- Hangs a camera in front of an aircraft's cowl, from the deck behind it.
- Datum: the middle of the camera's tilt axis; y aft, z up.
- Four rubber dampers snap into 6 mm holes in a plate 2.5 mm thick, whose underside is at z 74. They stand at (±43, -10) and (±25, 18).
- Deck: level at z 47.5, with M4 screws at (±24, 75).
- Between them is the cowl's front, at y 32. The way through is an arch of 54 mm radius about z 42.
- The camera and its yoke weigh about 0.2 kg. A hard landing gives about 15 g.
- Rain and sun. 120 a year.

The landing load is 0.2 x 15 x 9.81 = 29.4 N, say 30 N, some 61 mm ahead of the foot's front edge. The arm must reach that far, drop 26 mm and pass the arch.

I make it an open channel, 34 mm wide with 3 mm sides. Its top is at z 88, so its edges clear the arch by about 5 mm. At y 30, where the channel is only 13 mm deep, the sides alone see about 5 MPa.

The damper plate ends at y 25, in front of the cowl, and narrows toward the rear as the dampers do.

The foot is the weak place. Tipping pulls each screw with 30 x 61 / 14 / 2 = 65 N, 7 mm outside the channel. A foot 20 mm long and 3 thick then sees 15 MPa, about a third of what PA12 bears.

Printed in powder, plate, channel and foot are one piece, with no mould to pay for.

The model, in CadQuery:

```python
"""Gimbal arm. About the camera's axis. It reaches out through the cowl's arch from the upper plate."""

import cadquery as cq

CLEAR = {2: 2.4, 2.5: 2.9, 3: 3.4, 4: 4.5, 5: 5.5, 6: 6.6, 8: 9}
SIGNS = (1, -1)

LOWER_Z, PLATE_T, BAY_H = 646.5, 1.5, 54
BAY_Z = LOWER_Z + PLATE_T
UPPER_Z = BAY_Z + BAY_H
DECK_Z = UPPER_Z + PLATE_T
CAMERA_AT = (0, -437, 656)
YOKE_TOP = 61
DAMPERS, DAMPER_H, DAMPER_HOLE, DAMPER_PLATE = [(a * x, y) for a in SIGNS for x, y in ((43, -10), (25, 18))], 13, 6, 2.5
GIMBAL_FOOT = [(a * 24, -362) for a in SIGNS]


def damper_plate(z):
    return (
        cq.Workplane("XY", origin=(0, 0, z))
        .polyline([DAMPERS[0], DAMPERS[1], DAMPERS[3], DAMPERS[2]])
        .close()
        .offset2D(7)
        .pushPoints(DAMPERS)
        .circle(DAMPER_HOLE / 2)
        .extrude(DAMPER_PLATE)
    )


z, foot, y = YOKE_TOP + DAMPER_H, DECK_Z - CAMERA_AT[2], GIMBAL_FOOT[0][1] - CAMERA_AT[1]

web = (
    cq.Workplane("YZ")
    .polyline([(-14, z + 1), (30, z + 1), (y - 14, foot), (y + 10, foot), (y + 10, foot + 8), (44, z + 14), (8, z + 14)])
    .close()
    .extrude(17, both=True)
)
channel = (
    cq.Workplane("YZ")
    .polyline([(-14, z + DAMPER_PLATE), (31, z + DAMPER_PLATE), (y - 13, foot + 3), (y + 10, foot + 3), (y + 10, z + 20), (-14, z + 20)])
    .close()
    .extrude(14, both=True)
)
foot_pad = (
    cq.Workplane("XY", origin=(0, y, foot))
    .rect(62, 20)
    .pushPoints([(x, 0) for x, _ in GIMBAL_FOOT])
    .circle(CLEAR[4] / 2)
    .extrude(3)
)

arm = damper_plate(z).union(web).cut(channel).union(foot_pad)

result = arm
```
